A small magnet head pulls trays in a parcel locker, and this part links it to its linear guide and its drive belt, inside a channel 104 mm wide. Taking the top of the guide's carriage as zero (32 mm wide, M3 threads in a 25 mm square), the 16 mm belt runs 33 mm to one side with its back at 13.4 mm, and is gripped from below by a 70 x 30 mm toothed jaw with M4 threads at ±11.5 and ±17.5 mm. Above sits a magnet carrier 124 mm wide, held by two M5 screws 66 mm apart, which must pass over the channel's edges at 24 mm, and on the other side a flat cable's clamp needs a seat. The belt pulls with up to 300 N; 300 are needed a year.

Three levels have to be exact to each other: carriage, belt and magnet carrier. One block milled from 6061-T6 bar holds them better than a stack of plates.

It is a T, 70 mm long like the jaw. The stem is 34 mm wide and passes the jaw with 1 mm to spare. The wings' undersides lie at 13.4 mm, right on the belt's back, so the jaw clamps the belt straight against them; the opposite wing seats the cable clamp. The top is at 26 mm, which carries the magnets 2 mm above the channel's edges. The wings are 100 mm wide and clear the channel by 2 mm a side.

The belt pulls 33 mm off the guide, a twist of 9.9 N·m, or about 140 N on each M3 screw. The M3 and M4 heads are sunk, because the magnet carrier covers them. The block is left bare.

The model, in FreeCAD:

```python
"""Head foot. The top of the guide's carriage, zero in the brief, is at z = -58 here."""

import FreeCAD as App
import Part
from FreeCAD import Vector

CLEAR = {3: 3.4, 4: 4.5, 5: 5.5, 6: 6.6, 8: 9, 10: 11}  # ISO 273 medium clearance holes
CAP_HEADS = {3: 5.5, 4: 7, 5: 8.5, 6: 10, 8: 13, 10: 16}
HEAD_D = 24.2
AT5_BACK = 1.5
JAW_L = 70
JAW_SCREW = 11.5
JAW_SCREWS = [(x, y) for x in (-JAW_SCREW, JAW_SCREW) for y in (-JAW_L / 4, JAW_L / 4)]
GUIDE_H = 16
BLOCK_W = 32
BLOCK_SCREWS = [(x, y) for x in (-12.5, 12.5) for y in (-12.5, 12.5)]
INNER_TOP = -34
INNER_T = 3.2
CHANNEL_Z = -74
SERVO = 42
HEAD_PULLEY_Z, HEAD_BELT_X = INNER_TOP - INNER_T - SERVO / 2, -33
HEAD_BELT_Z = HEAD_PULLEY_Z + HEAD_D / 2 + AT5_BACK
HEAD_Z = -32
FOOT_W = 100
HEAD_SCREW_X = 33
FOOT_STEM = BLOCK_W / 2 + 1
FOOT_SEAT = 4.5
Z = Vector(0, 0, 1)


def both(half):
    return -half, half


def holes(shape, way, points, d, depth):
    return shape.cut([Part.makeCylinder(d / 2, depth, Vector(*p), way) for p in points])


def counterbored(shape, way, points, m, depth, head_depth):
    shape = holes(shape, way, points, CLEAR[m], depth)
    return holes(shape, way, points, CAP_HEADS[m] + 0.7, head_depth)


def mirrored(half):
    """A symmetric outline from its right half."""
    return [*half, *[(-u, v) for u, v in reversed(half) if u]]


def head_foot_section():
    points = mirrored([(FOOT_STEM, CHANNEL_Z + GUIDE_H), (FOOT_STEM, HEAD_BELT_Z), (FOOT_W / 2, HEAD_BELT_Z), (FOOT_W / 2, HEAD_Z)])
    corners = [Vector(x, -JAW_L / 2, z) for x, z in points]
    return Part.Face(Part.makePolygon(corners + corners[:1]))


part = head_foot_section().extrude(Vector(0, JAW_L, 0))
part = counterbored(part, -Z, [(x, y, HEAD_Z) for x, y in BLOCK_SCREWS], 3, 30, FOOT_SEAT)
part = counterbored(part, -Z, [(HEAD_BELT_X + x, y, HEAD_Z) for x, y in JAW_SCREWS], 4, 15, 6)
part = holes(part, -Z, [(x, 0, HEAD_Z) for x in both(HEAD_SCREW_X)], 5.5 if False else 5, 15)

result = part
Part.show(result)
```
